At its foot, a boom turns on a fixed 50 mm pin between two cheeks. We need the hub that joins the boom to that pin.

Positions are from the boom's mid-plane.
- The cheeks' inner faces are at 152 mm on each side.
- The boom is a steel box 180 mm wide with 6 mm sides.
- Two flanged plain bushes run on the pin: 55 mm outside, 25 mm long, flange 65 x 2.5 mm.
- A magnetic encoder ring with an 80 mm bore, 14 mm long, is carried beside one cheek.
- Load on the pin is up to 100 kN, shared by the bushes. The boom swings through 81 degrees, slowly.
- Both bushes must line up once the boom is finished. Ten a year.

The boss passes through both sides of the box and is welded to them, so it is S355 like the boom. It is turned from bar to 80 mm, which also seats the encoder ring.

At 298 mm long it ends 3 mm short of each cheek. The bush flange fills 2.5 mm of that and leaves 0.5 mm of play. Each bush centre stands 46.5 mm outside the box, so 50 kN bends the boss with 2.3 kN m, or 56 MPa.

The bush seats are 55 mm across and 27 mm deep, 2 mm more than the bush, so that its flange seats first. A 1 mm chamfer leads each bush in. Between the seats the bore is 52 mm and clears the pin by 1 mm. Welding would pull finished seats out of line, so they keep stock and are bored to size afterwards.

The model, in build123d:

```python
"""Boom boss, as bored after welding. z runs along the pin from one end of the boss; the boom's mid-plane is at z = 149."""

import functools
from build123d import *

PLATE = 10  # steel plate of chassis, forks and ribs
FORK_SPAN = 324  # over the cheeks of shoulder and knee
KEEL_X = FORK_SPAN / 2 - PLATE
BIG_PIN = 50
PIN = 30
BOSS_D, BOSS_BORE, BOSS_GAP, BUSH_L = 80, 52, 3, 25
BUSH = {BIG_PIN: (55, 65, 2.5), PIN: (34, 42, 2)}  # ISO 3547 flanged bush: outside, flange, flange thickness


def turned(profile, at=(0, 0, 0), along=(0, 0, 1), mode=Mode.ADD):
    """The closed profile (radius, length) revolved about the line through at."""
    plane = Plane(at, z_dir=along)
    face = Face(Wire.make_polygon([plane.from_local_coords((r, 0, z)) for r, z in profile]))
    add(Solid.revolve(face, 360, Axis(plane.origin, plane.z_dir)), mode=mode)


def sleeve(d, bore, length, edge=0.5):
    """The profile of a round piece with chamfered ends; bore 0 if it is solid."""
    outside = [(d / 2 - edge, 0), (d / 2, edge), (d / 2, length - edge), (d / 2 - edge, length)]
    return outside + ([(bore / 2 + edge, length), (bore / 2, length - edge), (bore / 2, edge), (bore / 2 + edge, 0)] if bore else [(0, length), (0, 0)])


BUSH_SEAT_L = BUSH_L + 2


def boss_profile(fork_x, stock=0):
    """A boss that turns between plates so far from the middle; the stock in its bush seats is bored out after welding."""
    length, mouth, seat = 2 * (fork_x - BOSS_GAP), BUSH[BIG_PIN][0] / 2 + 1, BUSH[BIG_PIN][0] / 2 - stock
    end = [(mouth, 0), (seat, mouth - seat), (seat, BUSH_SEAT_L), (BOSS_BORE / 2, BUSH_SEAT_L)]
    return sleeve(BOSS_D, 0, length, 1)[:4] + [(r, length - z) for r, z in end] + end[::-1]


@functools.cache
def make_boom_boss():
    with BuildPart() as part:
        turned(boss_profile(KEEL_X))
    return part.part


result = make_boom_boss()
```
